The base joint of a welding robot is driven by a servo motor through a pair of spur gears. You have the small one.

The mating wheel has 86 teeth of module 2, 20° pressure angle, 18 mm wide, tempered to about 30 HRC. The shafts are 110 mm apart. Measured from the motor's face, the wheel lies between 26 and 44 mm.

Motor shaft: 22 mm, 55 mm long, with a 6 mm key that stands 2.5 mm proud, from 14 to 52 mm. The motor's nose reaches out 6 mm. The gear turns in a round room of 58 mm diameter and has to come out with the motor.

Torque is 4.3 N m continuous and 13 N m at peak, reversing, at up to 4,100 rpm in grease. Backlash in the pair should stay near 0.08 mm. We build 1,500 a year.

A centre distance of 110 mm at module 2 makes 110 teeth in all, so this gear has 24. Its tips stand at 52 mm, 3 mm clear of the room.

At peak the tooth force is 13 / 0.024 = 540 N, which is light for module 2. Wear decides instead: each tooth meets the wheel 3.6 times as often as a wheel tooth does. So I hob it from 16MnCr5 and case harden it.

The teeth are 22 mm wide and overlap the wheel by 2 mm at either side, so its full width works even if the motor sits slightly off. They are thinned by 0.04 mm, this gear's half of the backlash.

A 40 mm hub brings the length to 38 mm. It is smaller than the 43 mm root circle, so the hob can run out over it. An M5 set screw in the hub presses on the key and keeps the gear from creeping along the shaft.

The part in build123d (millimetres):

```python
"""Pinion. Its toothed end is at z = 0, 46 mm from the motor's face, and its hub points to the motor, toward +z."""

import math
from typing import NamedTuple
from build123d import *

UP = (0, 0, 1)
AHEAD = (1, 0, 0)
LEFT = (0, 1, 0)


def spot(way, level, a=0, b=0):
    """The point at level on the axis of way; a and b are its other two coordinates, in the order x, y, z."""
    point = [a, b]
    point.insert([abs(w) for w in way].index(1), level)
    return Vector(*point)


def facing(way, level, a=0, b=0):
    return Plane(spot(way, level, a, b), x_dir=LEFT if way[0] else AHEAD, z_dir=way)


def polar(radius, angle):
    return radius * math.cos(math.radians(angle)), radius * math.sin(math.radians(angle))


def ring(d, count, start=0, centre=(0, 0)):
    return [(centre[0] + a, centre[1] + b) for a, b in (polar(d / 2, start + 360 * k / count) for k in range(count))]


def rect(a0, a1, b0, b1, r=0):
    return [(a0, b0, r), (a1, b0, r), (a1, b1, r), (a0, b1, r)]


def outline(plane, corners):
    """A sketch through corners (a, b), or (a, b, radius) where the corner is rounded."""
    points, ends = [Vector(c[0], c[1]) for c in corners], []
    for k, corner in enumerate(corners):
        p, r = points[k], corner[2] if len(corner) > 2 else 0
        back, on = (points[k - 1] - p).normalized(), (points[(k + 1) % len(points)] - p).normalized()
        half = math.acos(max(-1, back.dot(on))) / 2
        ends.append((p + back * (r / math.tan(half)), p + (back + on).normalized() * (r / math.sin(half) - r), p + on * (r / math.tan(half))) if r else (p,))
    with BuildSketch(plane) as drawing:
        with BuildLine():
            for here, ahead in zip(ends, ends[1:] + ends[:1]):
                if len(here) == 3:
                    ThreePointArc(*here)
                if (ahead[0] - here[-1]).length > 1e-4:
                    Line(here[-1], ahead[0])
        make_face()
    return drawing.sketch


def sketch(way, level, corners):
    """An outline on the plane that faces way, given in the piece's own coordinates."""
    plane = facing(way, level)
    return outline(plane, [(c[0], c[1] * sum(plane.y_dir), *c[2:]) for c in corners])


def spin(plane, profile, mode=Mode.ADD):
    """Revolves a profile of (radius, height) about the plane's normal."""
    revolve(outline(Plane(plane.origin, plane.x_dir, -plane.y_dir), profile), Axis(plane.origin, plane.z_dir), mode=mode)


PITCH = {3: 0.5, 4: 0.7, 5: 0.8, 6: 1, 8: 1.25, 10: 1.5, 12: 1.75}  # ISO 261 coarse
TAP_DRILL = {3: 2.5, 4: 3.3, 5: 4.2, 6: 5, 8: 6.8, 10: 8.5, 12: 10.2}
DRILL_POINT = 140
LEAD_IN = 0.6  # chamfer on seats and spigots


class Holes(NamedTuple):
    """Drilled holes. Each place lies on the face that they start from and looks out of the metal."""
    places: list
    d: float
    depth: float
    thread: float = 0  # size of the tap
    thread_depth: float = 0
    sink: tuple = ()  # diameter and height of a counterbore or spot face over the place
    reamed: bool = False


class Seat(NamedTuple):
    """A round recess under its mouth. One that fits is finished to H7 and has a lead-in."""
    mouth: Plane
    d: float
    depth: float
    fits: bool = False


class Flat(NamedTuple):
    """A milled face: all within the outline is taken away, to a height over the level."""
    way: tuple
    level: float
    corners: list
    height: float = 8


def tapped(way, level, at, size, length, sink=()):
    return Holes([facing(way, level, *p) for p in at], TAP_DRILL[size], length + 3 * PITCH[size], size, length, sink)


def cutter(feature):
    """The room that one hole or seat takes, hanging from z = 0."""
    r = feature.d / 2
    if isinstance(feature, Seat):
        lead = [(r, -LEAD_IN), (r + LEAD_IN, 0)] if feature.fits else [(r, 0)]
        profile = [(0, -feature.depth), (r, -feature.depth), *lead, (0, 0)]
    elif not r:
        profile = [(0, 0), (feature.sink[0] / 2, 0), (feature.sink[0] / 2, feature.sink[1]), (0, feature.sink[1])]
    else:
        profile = [(0, -feature.depth - r / math.tan(math.radians(DRILL_POINT / 2))), (r, -feature.depth)]
        if feature.thread:
            profile += [(r, -feature.thread_depth), (feature.thread / 2, -feature.thread_depth)]
            r = feature.thread / 2
        wide, high = feature.sink or (2 * r, 0.5)
        profile += [*([(r, 0), (wide / 2, 0)] if feature.sink else []), (wide / 2, high), (0, high)]
    with BuildPart() as tool:
        spin(Plane.XY, profile)
    return tool.part


def machine(*features):
    """Cuts flats, seats and holes into the piece that is being built."""
    for feature in features:
        if isinstance(feature, Flat):
            extrude(sketch(feature.way, feature.level, feature.corners), feature.height, dir=feature.way, mode=Mode.SUBTRACT)
        else:
            tool = cutter(feature)
            with Locations(*(p.location for p in ([feature.mouth] if isinstance(feature, Seat) else feature.places))):
                add(tool, mode=Mode.SUBTRACT)


class Bolts(NamedTuple):
    circle: float
    count: int
    size: int
    start: float = 0

    def at(self, centre=(0, 0), turn=0):
        return ring(self.circle, self.count, self.start + turn, centre)


class Servo(NamedTuple):
    """An AC servo motor with brake and absolute encoder. Its face is at z = 0, and its shaft points to +z."""
    name: str
    grams: int
    frame: float
    pilot_d: float
    pilot: float
    bolts: Bolts
    flange: float
    notch: float
    stator: float  # distances from the face to the end of each section
    brake: float
    encoder: float
    encoder_d: float
    shaft_d: float
    shaft: float
    key: float  # width of its ISO 773 key
    plug: float


LARGE = Servo("AC servo motor 200 V 900 W, 4.3 N m, 5000 rpm at most, 24 V brake of 5 N m, absolute encoder", 7000, 130, 110, 6, Bolts(145, 4, 8, 45), 12, 25, 108, 146, 180, 84, 22, 55, 6, 24)
MODULE = 2
PINION_TEETH = 24
BACKLASH = 0.04
PINION_WIDE = 22
PINION_LONG = 38
PINION_HUB_D = 40
PINION_SCREW = 28


def chamfered(d, z, way):
    """The two points of an outer corner with a lead-in; way is +1 at the upper end."""
    return [(d / 2 - LEAD_IN, z), (d / 2, z - way * LEAD_IN)][::-way]


PINION_OUTSIDE = [(MODULE * (PINION_TEETH + 2) / 2, 0), (MODULE * (PINION_TEETH + 2) / 2, PINION_WIDE), (PINION_HUB_D / 2, PINION_WIDE), *chamfered(PINION_HUB_D, PINION_LONG, 1)]
PINION_INSIDE = [(LARGE.shaft_d / 2 + LEAD_IN, 0), (LARGE.shaft_d / 2, LEAD_IN), (LARGE.shaft_d / 2, PINION_LONG - LEAD_IN), (LARGE.shaft_d / 2 + LEAD_IN, PINION_LONG)]
PINION_KEYWAY = LARGE.shaft_d / 2 + 2.8  # ISO 773, from the axis
PINION_HOLE = tapped(AHEAD, PINION_HUB_D / 2, [(0, PINION_SCREW)], 5, 9)


def tooth_angle(teeth, module, radius, backlash):
    """Half the angle, in degrees, of a 20 degree involute tooth at a radius."""
    pressure, pitch_r = math.radians(20), module * teeth / 2
    there = math.acos(min(pitch_r * math.cos(pressure) / radius, 1))
    return math.degrees((math.pi * module / 2 - backlash) / (2 * pitch_r) + math.tan(pressure) - pressure - math.tan(there) + there)


def toothed(plane, teeth, flank):
    """A wheel's outline with a tooth on +x. flank: (radius, half angle) from root to tip."""
    with BuildSketch(plane) as wheel:
        with BuildLine():
            for k in range(teeth):
                rising, falling, following = ([polar(r, 360 * n / teeth + side * a) for r, a in flank] for n, side in ((k, -1), (k, 1), (k + 1, -1)))
                for points in (rising, falling):
                    if len(points) > 3:
                        Line(*points[:2])
                    ThreePointArc(*points[-3:])
                Line(rising[-1], falling[-1])
                Line(falling[0], following[0])
        make_face()
    return wheel.sketch


def spur(teeth):
    pitch_r = MODULE * teeth / 2
    root, base = pitch_r - 1.25 * MODULE, pitch_r * math.cos(math.radians(20))
    return toothed(Plane.XY, teeth, [(r, tooth_angle(teeth, MODULE, r, BACKLASH)) for r in [root, *([base + 0.15] if base > root else []), pitch_r, pitch_r + MODULE]])


with BuildPart() as pinion:
    extrude(spur(PINION_TEETH), PINION_WIDE)
    spin(Plane.XY, [(0, PINION_WIDE), *PINION_OUTSIDE[2:], (0, PINION_LONG)])
    spin(Plane.XY, [(0, 0), *PINION_INSIDE, (0, PINION_LONG)], Mode.SUBTRACT)
    extrude(sketch(UP, 0, rect(0, PINION_KEYWAY, -LARGE.key / 2, LARGE.key / 2)), PINION_LONG, mode=Mode.SUBTRACT)
    machine(PINION_HOLE)

result = pinion.part
```
